Between the yaw and roll motors of a small camera stabiliser we need one stiff link. Datum: z 0 on the roll axis, y 0 on the vertical yaw axis, +y rearward; mm.

The yaw motor's rotor ends in a face at z 13.6, M1.6 threads at (0, ±2.8). The roll motor, 13 across, has its rear face at y 6.9, M1.6 threads at x ±3.5, z 0. Its lead leaves that face 4.4 below the axis.

A fixed ring above the yaw face, radius 6.9 to 8.2, reaches down to z 15 and has a gap of 37° each side of +y. Its ends are there to stop yaw at 25°. A bar 12.4 high, from y -2.5 to 5.9, rolls about the roll axis by 35° each way and should be stopped just beyond.

The link carries 20 g, at most 26 ahead of the roll motor's rear face, and five times that in a hard landing. It must not let the camera nod within the stabiliser's band. 30,000 a year.

Stiffness decides, not strength. The landing load is 1 N at 26 mm. Across the screw holes a leg 11.6 mm wide and 1.4 mm thick sees about 10 MPa, which plastic could take too. But aluminium is some 30 times stiffer than ABS at the same thickness, so the link is die-cast in A380.

It is an L: a seat under the yaw motor and a leg behind the roll motor. The corner is thickened to 2.3 mm, where the bending turns.

The same casting holds both stops. A 3 mm tab stands 2.9 mm above the seat and meets the ends of the ring's gap at 25°. The seat's own edges, 5.8 mm off centre, meet the bar a little past 35°.

A notch in the leg's foot lets the motor's lead be laid in from below. The four 1.8 mm screw holes are drilled after casting, and black paint finishes it.

The part in CadQuery (millimetres):

```python
"""Yaw arm. The brief's datum lies at (0, -55, 17.7) here; the axes point the same way."""

import math
import cadquery as cq

PITCH_Z = 17.7
YAW_Y = -55
BRIDGE_Y = -57.5
M16_CLEAR = 1.8  # ISO 273 for M1.6
PLATE_Z = PITCH_Z + 19
YAW_TAB = (3, 2.9)
GIMBAL_MOTOR, STATOR_HOLES, ROTOR_HOLES = (13, 5.4), 3.5, 2.8
YAW_PAD_W, YAW_ARM_T, DISH = 11.6, 1.4, (9.6, 2.7)
YAW_PAD_Z = PLATE_Z - GIMBAL_MOTOR[1]
ROLL_Y = BRIDGE_Y + DISH[1] + 1.3


def slope(degrees):
    return math.tan(math.radians(degrees))


def yaw_pad():
    """The yaw motor's seat: flat on top, and tapering toward the front below and at the sides."""
    back, half, front = ROLL_Y + GIMBAL_MOTOR[1] + 0.5, YAW_PAD_W / 2, YAW_Y - YAW_PAD_W / 2
    lean = (back - front) * slope(0.6)
    plan = [(-half, back), (lean - half, front), (half - lean, front), (half, back)]
    side = [
        (back, YAW_PAD_Z),
        (front, YAW_PAD_Z),
        (front, YAW_PAD_Z - YAW_ARM_T + lean / 2),
        (back - 1.3, YAW_PAD_Z - YAW_ARM_T - lean / 2),
        (back - 0.5, YAW_PAD_Z - YAW_ARM_T - 0.9),
        (back, YAW_PAD_Z - YAW_ARM_T - 0.9),
    ]
    profile = cq.Workplane("YZ").polyline(side).close().extrude(10, both=True)
    return (
        cq.Workplane("XY", origin=(0, 0, YAW_PAD_Z - 3))
        .polyline(plan).close().extrude(4)
        .edges("|Z and <Y").fillet(half - 0.4)
        .intersect(profile)
    )


def yaw_arm_casting():
    back, half = ROLL_Y + GIMBAL_MOTOR[1], YAW_PAD_W / 2
    bottom = PITCH_Z - half
    leg = (
        cq.Workplane("XY", origin=(0, back, bottom))
        .box(YAW_PAD_W, YAW_ARM_T, YAW_PAD_Z - bottom, centered=(True, False, False))
        .edges("|Y and <Z").fillet(half - 0.1)
    )
    tab = (
        cq.Workplane("XY", origin=(0, back, YAW_PAD_Z))
        .box(YAW_TAB[0], YAW_ARM_T, YAW_TAB[1], centered=(True, False, False))
    )
    # the motor's lead is laid into this notch
    notch = (
        cq.Workplane("XY", origin=(0, back - 1, PITCH_Z - 6.1))
        .box(2, 4, 5.8, centered=(True, False, True))
        .edges("|Y").fillet(0.94)
    )
    return leg.union(yaw_pad()).union(tab).cut(notch)


def make_yaw_arm():
    """Hangs from the yaw motor and carries the roll motor; die-cast, so that the head nods far above the stabiliser's band. Its seat's edges stop the roll."""
    rotor_holes = (
        cq.Workplane("XY", origin=(0, YAW_Y, YAW_PAD_Z))
        .pushPoints([(0, ROTOR_HOLES), (0, -ROTOR_HOLES)])
        .circle(M16_CLEAR / 2).extrude(-(YAW_ARM_T + 0.5))
    )
    stator_holes = (
        cq.Workplane("XZ", origin=(0, ROLL_Y + GIMBAL_MOTOR[1] + YAW_ARM_T, PITCH_Z))
        .pushPoints([(STATOR_HOLES, 0), (-STATOR_HOLES, 0)])
        .circle(M16_CLEAR / 2).extrude(YAW_ARM_T + 0.5)
    )
    return yaw_arm_casting().cut(rotor_holes).cut(stator_holes)


result = make_yaw_arm()
```
